We need the window for the lifting door of a bench instrument. Users watch their samples through it, and it must keep in the light of an 8 W UV-C lamp.

All distances run from the hinge axis. The hinge bar is 14.29 mm in diameter. Its slot is 204 mm long and 3.575 mm high, with ends rounded to 1.6 mm, and its floor lies 4 mm beyond the axis. Three M3 threads cross the slot on the axis, at the middle and 82 mm to either side. A handle 248 mm long grips the lower edge, 202 mm from the axis.

The window covers an opening 234 mm wide, from 13 to 193 mm below the axis, inside a recess 251 mm wide. The hinge holds 0.5 N m by friction; the handle takes 0.27 N m. Expect daily wiping with 70% ethanol. We build 1,000 a year.

Ethanol and UV-C choose the material. PET bears the wiping, where acrylic crazes, and it stops the lamp's UV-C. The part is flat, so it is laser-cut from sheet, which also leaves a clear edge.

The sheet is 3.175 mm thick and enters the slot with 0.4 mm of play. Level, it pulls with 0.22 kg x 9.81 x 0.10 m = 0.22 N m, against the 0.23 N m that the handle leaves. The margin is thin, so it has to be tested.

A tongue 197.65 mm wide enters the bar. It stops 3.2 mm short of each end of the slot, so its square edges miss the rounding. Three 3.4 mm holes pass the screws. Below the tongue the pane widens to 248 mm, with shoulders 0.4 mm clear of the bar. That covers 7 mm beyond each side of the opening and leaves 1.5 mm to the recess.

CAD program (FreeCAD, mm):

```python
"""Pane."""

import FreeCAD as App
import Part
from FreeCAD import Vector

CLEAR = {3: 3.4, 4: 4.5}


def grid(xs, ys):
    return [(x, y) for x in xs for y in ys]


BAR_D = 14.287
BAR_SLOT = 204
BAR_SLOT_END = 4
BAR_SCREWS = (-82, 0, 82)
PANE_W = 248
PANE_L = 202
PANE_T = 3.175


def drill(shape, places, d):
    holes = [Part.makeCylinder(d / 2, PANE_T + 2, Vector(x, y, -1)) for x, y in places]
    return shape.cut(holes)


tongue = BAR_SLOT - 2 * PANE_T
pane = Part.makeBox(PANE_W, PANE_L - BAR_D / 2 - 0.4, PANE_T, Vector(-PANE_W / 2, -PANE_L, 0))
pane = pane.fuse(
    Part.makeBox(tongue, PANE_L + BAR_SLOT_END - 0.3, PANE_T, Vector(-tongue / 2, -PANE_L, 0))
).removeSplitter()
pane = pane.makeFillet(1, [e for e in pane.Edges if e.BoundBox.ZLength > PANE_T / 2])
pane = drill(pane, grid(BAR_SCREWS, (0,)), CLEAR[3])

result = pane
Part.show(result)
```
